Cables rise through the middle of a robot's greased base gearing. This part keeps grease and cables apart, and turns with the upper link.
- Datum: the top of the link's hub. The hub has a 40 mm H7 bore, 14 mm long, and three M4 threads on a 56 mm circle.
- An O-ring of 42 mm bore and 2 mm cord lies in a recess 1.6 mm deep in the hub's top.
- Below the hub, the gearing turns round the part with a bore of 43 mm.
- A fixed shaft seal, 40 × 52 × 7 mm, sits 100 to 107 mm below the datum.
- A plastic liner of 34.08 mm outside diameter is pressed in from above; its collar is 44 mm across.
- An earth terminal leaves a 70 mm circle free on the hub.
- Motion: ±170° at up to 200°/s, for the arm's life.
- Yearly need: 400.

The seal's lip rubs on the same short band for years, so this is a steel part: C45, turned from bar, induction hardened where the lip runs and plunge ground outside.

The outside is 39.96 mm down to the taper at its end. That slides into the 40 mm hub, suits the 40 mm seal, and leaves 1.5 mm to the gearing that spins round it. The tube reaches 113 mm below the hub, 6 mm past the seal. A 1 mm chamfer at its end would be too small and too steep: it would come down to 37.96 mm at 45°, where a 40 mm seal needs about 37 mm at 15 to 25°. The tube comes from the grease side, against the lip, and could cut it or fold it over. So its end tapers to 36.8 mm over the last 4.5 mm, at 19°, and both edges of the taper have a 1 mm radius. The upper radius begins 1.3 mm past the seal.

A bore of 34 mm leaves a 3 mm wall, 1.4 mm at the tip of the taper, and grips the liner by 0.08 mm.

The flange is 68 mm across and 4 mm thick. It covers the O-ring and squeezes it, which closes the top against grease. The three screws stand outside both the O-ring and the liner's collar, so they neither pierce the seal nor touch the collar.

CAD program (build123d, mm):

```python
"""Axis 1 cable tube. The inner wall of the grease room: ground all along, and hardened where the lip of its seal runs."""

import math
from collections import namedtuple
from build123d import *

Ring = namedtuple("Ring", "pcd count m start", defaults=(0,))  # a circle of screws
LEAD, PLAY = 0.5, 0.04  # lead-in chamfer; play of a pilot, off the shaft
PITCH = {3: 0.5, 4: 0.7, 5: 0.8, 6: 1, 8: 1.25, 10: 1.5}
CLEAR = {3: 3.4, 4: 4.5, 5: 5.5, 6: 6.6, 8: 9, 12: 14}
TUBE_1_D, TUBE_1_BORE, TUBE_1_L, TUBE_1_FLANGE, TUBE_1_RING = 40, 34, 113, (68, 4), Ring(56, 3, 4, 90)
TUBE_1_TAPER = (36.8, 4.5, 1)  # it spreads the seal's lip as the tube goes in: diameter at the tip, length, radius of both edges


def up(z, x=0, y=0):
    return Plane((x, y, z), (1, 0, 0), (0, 0, 1))


def on(frame, plane):
    return Plane(frame * plane.location)


def polar(radius, angle):
    return radius * math.cos(math.radians(angle)), radius * math.sin(math.radians(angle))


def ring(screws, x=0, y=0):
    spots = [polar(screws.pcd / 2, screws.start + 360 * k / screws.count) for k in range(screws.count)]
    return [(x + u, y + v) for u, v in spots]


Facing = namedtuple("Facing", "name plane w h rise", defaults=(3,))
Bore = namedtuple("Bore", "name plane d depth cored fit", defaults=(0, False))  # cored: the hole that is there before
Spigot = namedtuple("Spigot", "name plane d depth out")
Pocket = namedtuple("Pocket", "name plane w h r depth cored", defaults=(0,))  # cored: width of the rim that is left to cut
Contour = namedtuple("Contour", "name plane w h r depth gap", defaults=(0,))  # gap: between the cutter's two stops on the +x side
Spots = namedtuple("Spots", "name plane spots d depth")  # counterbores and spot faces
Drilled = namedtuple("Drilled", "name plane spots d depth pointed", defaults=(False,))  # pointed: it ends in the drill's cone
Tapped = namedtuple("Tapped", "name plane spots m depth through fine", defaults=(False, 0))  # fine: its pitch, if not coarse
Reamed = namedtuple("Reamed", "name plane spots d depth through", defaults=(False,))
CONTOUR_CUT, TAP_RUNOUT, REAM_RUNOUT, REAM_STOCK, DRILL_POINT = 10, 2.5, 1.5, 0.2, 0.3


def tap_drill(m):
    return round(m - PITCH[m] + 0.001, 1)


def cut_sketch(cut):
    with BuildSketch(cut.plane) as sketch:
        if isinstance(cut, Facing):
            Rectangle(cut.w, cut.h)
        elif isinstance(cut, Pocket):
            RectangleRounded(cut.w, cut.h, cut.r) if 2 * cut.r < cut.h else SlotOverall(cut.w, cut.h)
        elif isinstance(cut, Contour):
            Rectangle(cut.w + 2 * CONTOUR_CUT, cut.h + 2 * CONTOUR_CUT)
            RectangleRounded(cut.w, cut.h, cut.r, mode=Mode.SUBTRACT)
            if cut.gap:
                with Locations((cut.w / 2 + CONTOUR_CUT, 0)):
                    Rectangle(2 * CONTOUR_CUT + 2, cut.gap, mode=Mode.SUBTRACT)
                    with Locations((0, cut.gap / 2), (0, -cut.gap / 2)):
                        Circle(CONTOUR_CUT)
        else:
            Circle(cut.out / 2)
            Circle(cut.d / 2, mode=Mode.SUBTRACT)
    return sketch.sketch


def machine(cuts):
    """Takes the listed features off the part that is being built."""
    below = (Align.CENTER, Align.CENTER, Align.MAX)
    for cut in cuts:
        if isinstance(cut, Bore):
            with Locations(cut.plane):
                Cylinder(cut.d / 2, cut.depth, align=below, mode=Mode.SUBTRACT)
                if cut.fit:
                    Cone(cut.d / 2 - LEAD, cut.d / 2 + LEAD, 2 * LEAD, align=below, mode=Mode.SUBTRACT)
        elif isinstance(cut, (Spots, Drilled, Tapped, Reamed)):
            with Locations(cut.plane), Locations(*cut.spots):
                Cylinder((cut.m if isinstance(cut, Tapped) else cut.d) / 2, cut.depth, align=below, mode=Mode.SUBTRACT)
                if isinstance(cut, Drilled) and cut.pointed:
                    with Locations((0, 0, -cut.depth)):
                        Cone(0, cut.d / 2, DRILL_POINT * cut.d, align=below, mode=Mode.SUBTRACT)
                if isinstance(cut, Tapped) and not cut.through:
                    Cylinder(tap_drill(cut.m) / 2, cut.depth + TAP_RUNOUT * PITCH[cut.m], align=below, mode=Mode.SUBTRACT)
                if isinstance(cut, Reamed) and not cut.through:
                    Cylinder((cut.d - REAM_STOCK) / 2, cut.depth + REAM_RUNOUT, align=below, mode=Mode.SUBTRACT)
        else:
            extrude(cut_sketch(cut), cut.rise if isinstance(cut, Facing) else -cut.depth, dir=cut.plane.z_dir, mode=Mode.SUBTRACT)
            if isinstance(cut, Spigot):
                r = cut.d / 2
                add(turned([(r - 2 * LEAD, LEAD), (r + LEAD, LEAD), (r + LEAD, -2 * LEAD)], cut.plane), mode=Mode.SUBTRACT)


def turned(profile, plane=Plane.XY, rounds=()):
    """A profile of (radius, height) revolved about the plane's normal; rounds: the corners that have a radius, as (corner, radius)."""
    with BuildPart() as body:
        with BuildSketch(on(plane.location, Plane.XZ)) as section:
            with BuildLine():
                Polyline(*profile, close=True)
            make_face()
            for corner, radius in rounds:
                fillet(section.vertices().sort_by_distance((*corner, 0))[0], radius)
        revolve(axis=Axis(plane.origin, plane.z_dir))
    return body.part


def chamfered(profile):
    """A turned profile; a third number breaks that corner by so much."""
    points = []
    for before, (r, z, *edge), after in zip(profile[-1:] + profile, profile, profile[1:] + profile[:1]):
        ways = [Vector(p[0] - r, p[1] - z).normalized() for p in (before, after)]
        points += [(r + edge[0] * way.X, z + edge[0] * way.Y) for way in ways] if edge else [(r, z)]
    return points


TUBE_1_TIP = [(TUBE_1_TAPER[0] / 2, -TUBE_1_L), ((TUBE_1_D - PLAY) / 2, TUBE_1_TAPER[1] - TUBE_1_L)]  # both corners of the taper
TUBE_1_PROFILE = chamfered([(TUBE_1_BORE / 2, -TUBE_1_L, 0.4), *TUBE_1_TIP, ((TUBE_1_D - PLAY) / 2, 0), (TUBE_1_FLANGE[0] / 2, 0, 0.3),
                            (TUBE_1_FLANGE[0] / 2, TUBE_1_FLANGE[1], LEAD), (TUBE_1_BORE / 2, TUBE_1_FLANGE[1], 1)])
TUBE_1_CUTS = [Drilled("flange screws", up(TUBE_1_FLANGE[1]), ring(TUBE_1_RING), CLEAR[TUBE_1_RING.m], TUBE_1_FLANGE[1])]

with BuildPart() as tube:
    add(turned(TUBE_1_PROFILE, rounds=[(corner, TUBE_1_TAPER[2]) for corner in TUBE_1_TIP]))
    machine(TUBE_1_CUTS)

result = tube.part
```
